This lid closes a chiller cabinet 413 mm wide and 563 mm deep, and carries the hinge of a filling hatch. Taking x right from the centre as seen from behind, y forward from the rear face and z from the ground, it rests on side panels at z 646, and the rear frame's face at y 1.2 has M4 threads at x ±108.5, z 637. At the front, where no screw can be reached, a fixed tongue 30 mm wide and 2.4 mm thick points 5 mm rearward from y 563 at x −25, z 655.2; the hinge, 200 mm long with 4.2 mm knuckles, has its pin at x 102, z 662.2, centred on y 380, and the hatch beyond it spans y 274 to 486 and reaches the cabinet's right side. It must come off for service, be earthed and keep out a 12 mm finger; 1,500 a year.

Only the rear of this lid can be screwed, so the front has to hook on. I cut it from 1.2 mm DC01 steel by laser, bend it and powder-coat it.

A slot in the front skirt, 34 × 3.8 mm, slides over the tongue with 2 mm to spare at each end and 0.7 mm above and below. The lid is set down a little to the rear and pushed forward. Two tabs 50 mm wide then hang over the rear frame and take one screw each.

The rim is about 18 mm deep all round and stiffens the flat top. Its long sides are hemmed inward by 10.5 mm, which gives them a flat seat on the side panels.

The hatch opening is 214 mm long, 1 mm clear of the hatch at each end, and runs out through the right-hand rim. Its hinge edge lies 2.4 mm from the pin, so the 2.1 mm radius of the knuckles clears it. An earth stud sits in the front skirt.

The model, in FreeCAD:

```python
"""Top cover."""

import FreeCAD as App
import Part
from FreeCAD import Vector

RIGHT, FORE = Vector(1, 0, 0), Vector(0, 1, 0)
BOTH = (1, -1)
HALF = 206.5
DEPTH = 563
HEIGHT = 664
SKIN = 1.2  # sheet, bent at a radius of its thickness
SIDE_HI = 646
TAB_X, TAB_W, TAB_Z, TAB_SCREW_Z, SKIRT_Z, SKIRT_HEM = 108.5, 50, 631, 637, 647, 196
HINGE_X = 102
HINGE_GAP = 2.4
HATCH_Y = 380
HATCH_L = 212
FASCIA_HI = 657
TONGUE_X, TONGUE_W, TONGUE_Z = -25, 30, FASCIA_HI - 1.8  # holds the top cover's front edge down


def block(x, y, z):
    """A box between two values on each axis."""
    return Part.makeBox(abs(x[1] - x[0]), abs(y[1] - y[0]), abs(z[1] - z[0]), Vector(min(x), min(y), min(z)))


def rounded(box, axis, radius, above=0):
    """A box with its edges along the axis rounded, where they lie above a height."""
    edges = [e for e in box.Edges
             if abs(e.tangentAt(e.FirstParameter).dot(axis)) > 0.99 and e.CenterOfMass.z > above]
    return box.makeFillet(radius, edges)


def holes(places, d):
    """Holes through the sheets that lie under fasteners."""
    return [Part.makeCylinder(d / 2, 9, place - FORE * 4.5, FORE) for place in places]


TOP_SCREWS = [Vector(s * TAB_X, 0, TAB_SCREW_Z) for s in BOTH]
EARTHED = [Vector(60, DEPTH, 654)]

flat = HEIGHT - 2 * SKIN

# top, sides and hems
span = (3 * SKIN, DEPTH - 3 * SKIN)
outer = rounded(block((-HALF, HALF), span, (SIDE_HI, HEIGHT)), FORE, 2 * SKIN)
inner = rounded(block((SKIN - HALF, HALF - SKIN), span, (SIDE_HI + SKIN, HEIGHT - SKIN)), FORE, SKIN)
mouth = block((-SKIRT_HEM, SKIRT_HEM), (0, DEPTH), (SIDE_HI - 1, SIDE_HI + 2 * SKIN))
sides = outer.cut(inner).cut(mouth)

# top and skirts
span = (3 * SKIN - HALF, HALF - 3 * SKIN)
outer = rounded(block(span, (0, DEPTH), (SKIRT_Z, HEIGHT)), RIGHT, 2 * SKIN, HEIGHT - 1)
inner = rounded(block(span, (SKIN, DEPTH - SKIN), (SKIRT_Z - 5, HEIGHT - SKIN)), RIGHT, SKIN, HEIGHT - 2 * SKIN)
skirts = outer.cut(inner)

parts = [skirts]
for y in (0, DEPTH - SKIN):  # the skirts close the corners
    parts.append(block((-HALF, HALF), (y, y + SKIN), (SKIRT_Z, flat)))
for s in BOTH:
    parts.append(block((s * HALF, s * (HALF - SKIN)), (1.6, DEPTH - 1.6), (SIDE_HI + 2 * SKIN, flat)))
for s in BOTH:
    tab = block((s * TAB_X - TAB_W / 2, s * TAB_X + TAB_W / 2), (0, SKIN), (TAB_Z, TAB_Z + 20))
    parts.append(rounded(tab, FORE, 3))
cover = sides.multiFuse(parts).removeSplitter()

cuts = [
    block((HINGE_X - HINGE_GAP, HALF), (HATCH_Y - HATCH_L / 2 - 1, HATCH_Y + HATCH_L / 2 + 1), (SIDE_HI, HEIGHT)),
    block((TONGUE_X - TONGUE_W / 2 - 2, TONGUE_X + TONGUE_W / 2 + 2), (DEPTH - 2, DEPTH), (TONGUE_Z - 1.9, TONGUE_Z + 1.9)),
]
cuts += holes(TOP_SCREWS, 5)
cuts += holes(EARTHED, 4)
for tool in cuts:
    cover = cover.cut(tool)

result = cover.removeSplitter()
Part.show(result)
```
